- Holds a small servo motor inside a robot's elbow and lets its belt be tensioned. Dry inside; 400 a year.
- Datum: motor axis, as (across, up) in mm.
- Motor: 60 mm frame, 1.15 kg, 105 long; pilot 50 across and 3 high, four M5 screws on a 70 circle at 45 degrees, put in from the motor's side. Its pulley, 41.4 over the flanges, is fitted to the shaft before or after.
- Housing: four posts with M4 threads at (±43, 15) and (±43, 51), on the pulley's side.
- The belt runs straight up, carries 34 N at the motor's rated torque and needs about 1 mm of adjustment each way.
- Cables leave along an axis at (0, 57); keep 18 mm round it clear.
- The housing narrows below: about ±40 wide at 35 below the axis.

The plate needs an accurate pilot, threads and an odd outline, so it is milled from 6061 flat bar. It is 8 mm thick, which gives the M5 motor screws ten turns of thread without nuts.

The pilot bore is 50.04 mm and runs right through. The pulley passes it, so motor, pulley and belt go in as one unit. The motor's face is at z = 0, so the bore has its 0.5 mm lead-in there; at z = 8, on the pulley's side, no pilot would meet it. The plate is the same left and right, so it would also go on the wrong way round: the face with the lead-in goes against the motor.

The four post holes are slots, 4.5 mm wide and 7.5 long, upright like the belt's pull. They let the motor move 1.5 mm either way before the screws are tightened.

The outline follows what is around it. Below, it is 64 mm wide, just more than the motor, and stays clear of the narrowing wall. Above, it widens to 100 mm to reach the posts. A notch 68 mm wide between the two upper arms begins 36 above the motor's axis and leaves the cables 21 mm below their own axis.

The part in OpenSCAD (millimetres):

```openscad
// J4 motor plate.

$fn = 96;

ELBOW_OFFSET = 50;

CLEAR = 4.5;  // M4, ISO 273 medium
LEAD = 0.5;   // lead-in chamfer
PLAY = 0.04;
eps = 0.2;

// 200 W servo, 60 frame
pilot = 50;
pcd = 70;
screw = 5;

// HTD 3M belt
pitch = 3;
teeth = 80;
driver = 40;
driven = 44;

function radius(teeth) = teeth * pitch / (2 * PI);

b = (teeth - (driver + driven) / 2) * pitch / 4;
centres = b + sqrt(b * b - pow(radius(driven) - radius(driver), 2) / 2);

PLATE = 8;

J4_MOTOR = [0, ELBOW_OFFSET - centres];
J4_POSTS = [for (x = [-43, 43], y = [26 - 18, 26 + 18]) [x, y]];

outer_radius = 6;
inner_radius = 8;
outline = [
    [32, -32], [32, -8], [50, 4], [50, 60], [34, 60], [34, 36],
    [-34, 36], [-34, 60], [-50, 60], [-50, 4], [-32, -8], [-32, -32]
];

module plate_outline() {
    offset(r = outer_radius) offset(delta = -outer_radius)
        offset(r = -inner_radius) offset(delta = inner_radius)
            polygon(outline);
}

// A round pocket with a lead-in on the motor's side
module motor_pilot() {
    d = pilot + PLAY;
    translate([0, 0, -eps])
        cylinder(h = PLATE + 2 * eps, d = d, $fn = 192);
    translate([0, 0, -LEAD])
        cylinder(h = 2 * LEAD, r1 = d / 2 + 2 * LEAD, r2 = d / 2, $fn = 192);
}

// Its slots let the motor slide along y to tension the belt.
module tensioning_slot(length, width) {
    hull()
        for (y = [-1, 1] * (length - width) / 2)
            translate([0, y, -eps])
                cylinder(h = PLATE + 2 * eps, d = width);
}

module motor_holes() {
    for (k = [0:3])
        rotate([0, 0, 45 + 90 * k])
            translate([pcd / 2, 0, -eps])
                cylinder(h = PLATE + 2 * eps, d = screw);
}

difference() {
    linear_extrude(height = PLATE) plate_outline();

    motor_pilot();
    for (post = J4_POSTS)
        translate(post - J4_MOTOR)
            tensioning_slot(CLEAR + 3, CLEAR);
    motor_holes();
}
```
